- Datum: foot of the cassette's front face, on the centre line; y rearward, z up.
- The part closes a fibre-optic cassette from above and stiffens it, because its side walls are slotted.
- Base rim: z 16.5; half-plan (x, y) 51,0; 51,41; 44,56; 13.25,81.8; 13.25,116. Notches in the side walls, 7.3 × 2.35 deep, at y 15 and 97.
- Base front wall: y 0–2, up to z 20; six windows 5 wide, z 16.45–18.45, pitch 16.6.
- Screws, 2.2, from below: x ±8.5, y 61 and 111; clamping faces z 9, tips z 16.5.
- Adapters: tops at z 15.35, back to y 24.5.
- Cable anchor, axis z 9.25: 11.11 hexagon, flats upright, y 102–106, lifting with 46 N; 10.8 journal, y 113.7–116.
- Panel: lips end at z 16.25; webs 106.5 apart; ceiling z 22.
- V-0, −20 to +70 °C; 40,000 a year.

Four screws cannot reach the crowded front, so six toes do the holding there. Each hooks 1.2 mm into a window of the front wall, and the cover then swings down. A 5 × 2.1 notch above each toe lets the mould's steel reach it, so no slide is needed.

The material is injection-moulded PC-ABS V0, 2 mm thick. The plate lies at z 16.5 to 18.5 and widens to 106 over the panel's lips. Over the ports it rises to 22, to pass over the front wall, and it is hollow beneath to keep the wall even.

Four keys, 7 long and 2.2 deep, fill the rim's notches and carry shear past the slotted walls. Bosses of 4.7 with 1.8 pilots reach down to z 9, so the screws enter them by 7.5 mm.

A rib at y = 14 keeps the adapters down. Two tongues close over the anchor; the front one, cut to the hexagon, takes the 46 N lift.

The part in FreeCAD (millimetres):

```python
"""Cover."""

from math import cos, degrees, radians, sin, tan

import FreeCAD as App
import Part
from FreeCAD import Vector

WIDTH, LENGTH = 106, 116
HEIGHT = 22
WALL = 2
RIB = 1.3
RIM = 16.5
DRAFT = 1
FINE_DRAFT = 0.6
AXIS = (WALL + RIM) / 2  # height of ports and cable
SIDE, RAIL_L = 51, 41
KNEE_X, KNEE_Y, KNEE_R, SHOULDER = 44, 56, 6, 40
NECK, NECK_R, END_R = 26.5, 22, 1.5
FIELD_X, FIELD_FOOT, FIELD_L, FIELD_R, BAND_L = 50, 43.5, 68, 9, 24.5
BAND_STEP, FIELD_SLOPE, EDGE_R = 0.8, 1.5, 0.8
PORTS, PITCH = 6, 16.6
PORT_X = [(i - (PORTS - 1) / 2) * PITCH for i in range(PORTS)]
NOTCH_W, NOTCH_L = 5, 2.1
PLAY, FIT, CLICK = 0.1, 0.15, 0.25  # small gaps, gap a side between mouldings, room for a catch to drop in
TOE_Z, TOE_H, TOE_REACH = 18.2, 1.5, 1.2
KEYS, KEY_L, KEY_H, KEY_FLANK = [(SIDE, 15), (NECK / 2, 97)], 7, 2.2, 15  # outer face of the wall, and y
DRUM_SCREW, NECK_SCREW = (8.5, 61), (8.5, 111)
SCREWS = [(s * x, y) for x, y in (DRUM_SCREW, NECK_SCREW) for s in (-1, 1)]
SCREW_Z = 7
BOSS_D = 4.7
PILOT_D = 1.8
PILOT_TOP = 17.1
BOSS_Z = SCREW_Z + WALL
SEAT_RIB_Y = 14
SHELL_TOP = 6.1
HEAD_AF, HEAD_L, HEAD_Y, SEAT_T = 11.112, 4, -10, 1.6  # HEAD_Y is the head's thrust face
JOURNAL_D = 10.8
ANCHOR_FRONT = HEAD_Y - HEAD_L
CRADLE_Y = LENGTH + ANCHOR_FRONT + 1


def slope(angle):
    return tan(radians(angle))


def both_sides(half):
    return [*half, *[(-x, *rest) for x, *rest in reversed(half)]]


def outline():
    """Plan of the funnel at its rim, with the guide rails and their lead-in."""
    throat_y = KNEE_Y + (KNEE_X - NECK / 2) * slope(SHOULDER)
    # x, y and radius of each corner
    return both_sides([
        (SIDE, 0, 0),
        (WIDTH / 2, WIDTH / 2 - SIDE, 0),
        (WIDTH / 2, RAIL_L, 0),
        (SIDE, RAIL_L, 0),
        (KNEE_X, KNEE_Y, KNEE_R),
        (NECK / 2, throat_y, NECK_R),
        (NECK / 2, LENGTH, END_R),
    ])


def field(front=0, inset=0):
    """Plan of the cover's raised field."""
    shift = inset * slope(SHOULDER / 2)
    crest_x = FIELD_FOOT - (FIELD_L - RAIL_L) / slope(SHOULDER) - shift
    return both_sides([
        (FIELD_X - inset, front + inset, 0),
        (FIELD_X - inset, RAIL_L - inset, max(END_R - inset, 0)),
        (FIELD_FOOT - shift, RAIL_L - inset, FIELD_R + inset),
        (crest_x, FIELD_L - inset, FIELD_R - inset),
    ])


def drafted(plan, root, tip, draft=DRAFT):
    """A plan drawn from the height of its root to that of its tip, narrowing as it goes."""
    rise = Vector(0, 0, tip - root)
    narrowing = abs(tip - root) * slope(draft)
    points = [Vector(x, y, root) for x, y, _ in plan]
    normals = [
        (b - a).cross(Vector(0, 0, 1)).normalize()
        for a, b in zip(points, points[1:] + points[:1])
    ]
    corners, sides, bottom, top = [], [], [], []

    # corners: a single slanted edge, or a piece of a cone between two
    for i, point in enumerate(points):
        before, after, radius = normals[i - 1], normals[i], plan[i][2]
        convex = before.cross(after).z > 0
        bend = (before + after) * (1 / (1 + before.dot(after)))
        if convex and radius == 0:
            corners.append([(point, point - bend * narrowing + rise)])
            continue
        turn = radius if convex else -radius
        centre = point - bend * turn
        middle = (before + after).normalize()
        slants = [
            (centre + n * turn, centre + n * (turn - narrowing) + rise)
            for n in (before, middle, after)
        ]
        corners.append(slants)
        sides.append(
            Part.makeLine(*slants[0]).revolve(centre, before.cross(after), degrees(before.getAngle(after)))
        )

    # flat walls from corner to corner, and the edges of both ends in order
    for (_, _, radius), corner, following in zip(plan, corners, corners[1:] + corners[:1]):
        if radius > 0:
            bottom.append(Part.Arc(*[slant[0] for slant in corner]).toShape())
        if len(corner) > 1:
            top.append(Part.Arc(*[slant[1] for slant in corner]).toShape())
        a, b = corner[-1], following[0]
        sides.append(Part.Face(Part.makePolygon([a[0], b[0], b[1], a[1], a[0]])))
        bottom.append(Part.makeLine(a[0], b[0]))
        top.append(Part.makeLine(a[1], b[1]))

    ends = [Part.Face(Part.Wire(edges)) for edges in (bottom, top)]
    return Part.makeSolid(Part.makeShell(sides + ends))


def round_top(solid, radius, sharp_front=False):
    """Fillet the edges of the top face, with or without the front one."""
    top = max(solid.Faces, key=lambda face: face.CenterOfMass.z)
    edges = sorted(top.Edges, key=lambda edge: edge.CenterOfMass.y)
    return solid.makeFillet(radius, edges[1:] if sharp_front else edges)


def across(profile, half, x=0):
    """Profile in y and z, extruded by half to each side of x."""
    points = [Vector(x - half, y, z) for y, z in profile]
    return Part.Face(Part.makePolygon([*points, points[0]])).extrude(Vector(2 * half, 0, 0))


def rib(w, l, y, root, tip):
    return drafted(both_sides([(w / 2, y - l / 2, 0), (w / 2, y + l / 2, 0)]), root, tip, FINE_DRAFT)


def posts(places, d, root, tip):
    """Drafted bosses, or the pins that core their holes."""
    height = abs(tip - root)
    return [
        Part.makeCone(
            d / 2, d / 2 - height * slope(FINE_DRAFT), height, Vector(x, y, root), Vector(0, 0, tip - root)
        )
        for x, y in places
    ]


def key(x, y):
    """Tooth under the cover's edge."""
    half, low = KEY_L / 2, RIM - KEY_H
    foot = half - (RIM - low) * slope(KEY_FLANK)
    profile = [(y + along, z) for along, z in both_sides([(foot, low), (half, RIM)])]
    return across(profile, WALL / 2 - PLAY, x - WALL / 2)


def cover_room():
    low = HEIGHT - WALL - BAND_STEP
    above = across(
        [
            (BAND_L - WALL, HEIGHT - WALL),
            (BAND_L, low),
            (FIELD_L, low - (FIELD_L - BAND_L) * slope(FIELD_SLOPE)),
            (FIELD_L, HEIGHT - WALL),
        ],
        WIDTH,
    )
    return drafted(field(front=-2 * WALL, inset=WALL), RIM, HEIGHT - WALL).cut(above)


def toe():
    """Hangs behind the front wall, and is tucked into its window before the cover is swung down."""
    low, back, tip = TOE_Z - TOE_H, NOTCH_L + RIB / 2, WALL - TOE_REACH
    hook = across(
        [(back, low), (back, TOE_Z), (tip, TOE_Z), (tip, TOE_Z - TOE_H / 2), (NOTCH_L, low)],
        NOTCH_W / 2 - 0.3,
    )
    return rib(NOTCH_W, RIB, back, HEIGHT - WALL, low).fuse(hook)


def make_cover():
    plate = round_top(drafted(outline(), RIM, RIM + WALL), EDGE_R)

    # falls toward the neck from a step behind the front band
    crown, fall = HEIGHT - BAND_STEP, slope(FIELD_SLOPE)
    above = across(
        [
            (0, crown + BAND_L * fall),
            (LENGTH, crown - (LENGTH - BAND_L) * fall),
            (LENGTH, HEIGHT + 1),
            (0, HEIGHT + 1),
        ],
        WIDTH,
    )
    hump = drafted(field(front=BAND_L - 1), RIM, HEIGHT).cut(above)
    hump = round_top(hump, EDGE_R, sharp_front=True)
    band = drafted(both_sides([(FIELD_X, 0, 0), (FIELD_X, BAND_L, 0)]), RIM, HEIGHT)
    band = round_top(band, EDGE_R - PLAY, sharp_front=True)

    under = HEIGHT - WALL
    cover = plate.fuse(hump).fuse(band).cut(cover_room())

    # six toes that hook into the front wall, each under a notch
    for x in PORT_X:
        cover = cover.fuse(toe().translated(Vector(x, 0, 0)))
    notches = [
        Part.makeBox(NOTCH_W, 2 * NOTCH_L, WALL, Vector(x - NOTCH_W / 2, -NOTCH_L, under))
        for x in PORT_X
    ]
    cover = cover.cut(notches)

    # keys, and the rib that holds the adapters down
    for x, y in KEYS:
        tooth = key(x, y)
        cover = cover.fuse([tooth, tooth.mirror(Vector(0, 0, 0), Vector(1, 0, 0))])
    cover = cover.fuse(rib(2 * (FIELD_X - WALL - 1.5), RIB, SEAT_RIB_Y, under, AXIS + SHELL_TOP + FIT))

    # bosses for the screws
    for places, rise in ((SCREWS[:2], WALL), (SCREWS[2:], 0)):
        cover = cover.fuse(posts(places, BOSS_D, RIM + rise, BOSS_Z))
        cover = cover.cut(posts(places, PILOT_D, BOSS_Z, PILOT_TOP + rise))

    # tongues that shut the slots over the anchor's head and journal
    cover = cover.fuse(rib(HEAD_AF - WALL, SEAT_T, CRADLE_Y, RIM, AXIS + 4.5))
    cover = cover.fuse(rib(JOURNAL_D, WALL - 2 * CLICK, LENGTH - WALL / 2, RIM, AXIS + 3))
    head_r = (HEAD_AF + 2 * PLAY) / cos(radians(30)) / 2
    hexagon = [
        Vector(head_r * cos(radians(a)), CRADLE_Y + RIB, AXIS + head_r * sin(radians(a)))
        for a in range(30, 390, 60)
    ]
    head = Part.Face(Part.makePolygon([*hexagon, hexagon[0]])).extrude(Vector(0, -2 * RIB, 0))
    journal = Part.makeCylinder(JOURNAL_D / 2 + PLAY, WALL, Vector(0, LENGTH, AXIS), Vector(0, -1, 0))
    return cover.cut(head).cut(journal).removeSplitter()


result = make_cover()
Part.show(result)
```
